The shoulder of a robot arm is driven by a motor pinion and this gear, which turns the input sleeve of a 31:1 reducer.

- Pinion: 18 teeth, module 1, 20° pressure angle, straight, hardened, teeth 16 mm long. Centre distance 47 mm.
- Sleeve: a pilot of 46.97 mm, 12 mm long, and six M4 threads on a 55 mm circle in its end face.
- From that face to the housing's wall there are 22 mm, screw heads included.
- Peak torque 36 N m at the gear, both ways; up to 1,100 rpm; grease.
- Castings, fits, warming and distortion of the gears can bring the teeth up to 0.25 mm nearer. The mesh must never jam.
- Backlash matters little, as the reducer divides it by 31. Cost matters more.

1,000 a year.

Centre distance and pinion leave 2 × 47 - 18 = 76 teeth. The tooth force at peak is 36 / 0.038 ≈ 950 N. Over a 14 mm face the root stress is about 950 / (14 × 0.43) = 158 MPa, modest for case-hardened 16MnCr5. With 4 mm screw heads the gear takes 18 of the 22 mm.

If the teeth come 0.25 mm nearer, the flanks lose 2 × 0.25 × tan 20° = 0.18 mm. So each gear's teeth are cut 0.09 mm thin. The 0.25 mm includes distortion, so the flanks can stay as hardened. Grinding them would buy accuracy that the reducer makes needless.

Roots at the usual depth of 1.25 modules would leave a gap of just 0.25 mm to the other gear's tips, so at the worst the tips would touch bottom. This gear's roots therefore lie 0.12 mm deeper, at 73.25 mm across, and that much gap remains. A standard hob does that by itself, as it thins the teeth by going in 0.09 / (2 × tan 20°) = 0.12 mm further. The pinion needs the same for this gear's tips: its designer is asked for roots at 15.25 mm across.

The blank is turned, drilled with six 4.5 mm holes and hobbed. Only the 47 mm bore is ground after hardening, since it centres the teeth. The holes leave 6.9 mm of metal under the tooth roots.

The model, in CadQuery:

```python
"""A2 wheel."""

import math
import cadquery as cq

CLEAR = {3: 3.4, 4: 4.5, 5: 5.5, 6: 6.6, 8: 9, 10: 11, 16: 18}

pilot, wheel_pcd, wheel_t = 47, 55, 14
module, wheel = 1, 76
BACKLASH = 0.09
edge = 0.5


def polar(radius, angle):
    return (radius * math.cos(math.radians(angle)), radius * math.sin(math.radians(angle)))


def gear_outline(module, teeth, backlash=BACKLASH):
    """An involute spur gear of 20 degrees, with a tooth on +X."""
    pitch_r, pressure = module * teeth / 2, math.radians(20)
    deeper = backlash / (2 * math.tan(pressure))  # the hob thins the teeth by going in further
    base_r, root_r, tip_r = pitch_r * math.cos(pressure), pitch_r - 1.25 * module - deeper, pitch_r + module

    def half_angle(r):
        roll = math.acos(min(base_r / r, 1))
        return math.degrees((module * math.pi / 2 - backlash) / (2 * pitch_r) + math.tan(pressure) - pressure - math.tan(roll) + roll)

    radii = [root_r + (tip_r - root_r) * f for f in (0, 0.2, 0.55, 1)]
    step, root = 360 / teeth, half_angle(root_r)
    outline = cq.Workplane("XY").moveTo(*polar(root_r, -root))
    for k in range(teeth):
        middle = 360 * k / teeth
        rising = [polar(r, middle - half_angle(r)) for r in radii]
        falling = [polar(r, middle + half_angle(r)) for r in reversed(radii)]
        outline = (
            outline.spline(rising[1:], includeCurrent=True)
            .threePointArc(polar(tip_r, middle), falling[0])
            .spline(falling[1:], includeCurrent=True)
            .threePointArc(polar(root_r, middle + step / 2), polar(root_r, middle + step - root))
        )
    return outline.close()


gear = gear_outline(module, wheel).extrude(wheel_t)

# bore, with a chamfer at both ends
gear = gear.faces(">Z").workplane(origin=(0, 0, wheel_t)).hole(pilot)
gear = gear.edges("%CIRCLE").edges(cq.selectors.RadiusNthSelector(0)).chamfer(edge)

# screw holes
gear = (
    gear.faces(">Z")
    .workplane(origin=(0, 0, wheel_t))
    .polarArray(wheel_pcd / 2, 0, 360, 6)
    .hole(CLEAR[4])
)

result = gear
```
